A removable carrier for three electronic units inside a mobile robot, so that they come out together for service. 400 a year.

It rests on four M5 standoffs, 182 by 280 mm apart; take their centre as the datum. The space is 207 mm wide (x) and 310 mm long (y): the carrier is lifted out between a cable duct that ends at x = -104 and a cable trough that ends at x = 103.

The units are:
- a computer, 150 by 130 mm, 1.4 kg, 174 mm over its ears
- a controller, 112 by 60 mm, 0.34 kg, 136 mm over its ears, with plugs on both long sides
- a speaker, 40 by 56 mm, 0.07 kg, 64 mm over its ears, which faces down over sound slots in the floor at (68, 70)

Each has an ear at either end in x, with an M4 screw 6 mm from the case. Nobody can reach under the carrier once it is in. Indoor use, with steady vibration from the wheels.

The controller and the speaker side by side take 136 + 64 = 200 mm over their ears, so the tray is 202 mm wide. The speaker has to sit at (68, 70); the controller goes beside it at (-33, 70) and the computer across the other half at (0, -75). That leaves 50 mm between computer and controller for plugs.

Nuts underneath couldn't be held, so the six unit screws go into threads in the sheet. At 4 mm thick, S235 gives an M4 nearly six turns. With 1.8 kg on four supports, strength doesn't decide the thickness.

A flat plate of 202 by 300 mm is enough. It is laser-cut, tapped and powder coated, with 6 mm corners. Four 5.5 mm holes meet the standoffs, so four screws from above free the whole set. A 34 mm hole lets the speaker sound through to the slots.

CAD program (FreeCAD, mm):

```python
"""Tray."""

import FreeCAD as App
import Part
from FreeCAD import Vector

TRAY = (202, 300)
TRAY_T = 4
TRAY_FEET = (182, 280)
SPEAKER_AT = (68, 70)
ON_TRAY = {"Navigation computer": ((150, 130, 58), [(0, -75)], 10), "Safety controller": ((112, 60, 48), [(-33, 70)], 8), "Speaker": ((40, 56, 26), [SPEAKER_AT], 1)}
EAR = 6
CLEAR = {3: 3.4, 4: 4.5, 5: 5.5, 6: 6.6, 8: 9, 10: 11}


def grid(dx, dy, centre=(0, 0)):
    return [(centre[0] + i * dx / 2, centre[1] + j * dy / 2) for i in (-1, 1) for j in (-1, 1)]


def holes(d, points):
    return [Part.makeCylinder(d / 2, TRAY_T + 2, Vector(x, y, -1)) for x, y in points]


def ears(size, centre):
    return [(centre[0] + k * (size[0] / 2 + EAR), centre[1]) for k in (-1, 1)]


def unit_screws(units):
    return [p for size, spots, _ in units.values() for spot in spots for p in ears(size, spot)]


tray = Part.makeBox(TRAY[0], TRAY[1], TRAY_T, Vector(-TRAY[0] / 2, -TRAY[1] / 2, 0))
corners = [e for e in tray.Edges if e.BoundBox.ZLength > TRAY_T / 2]
tray = tray.makeFillet(6, corners)
tray = tray.cut(
    holes(CLEAR[5], grid(*TRAY_FEET))
    + holes(34, [SPEAKER_AT])  # the speaker faces down
    + holes(4, unit_screws(ON_TRAY))
)

result = tray
Part.show(result)
```
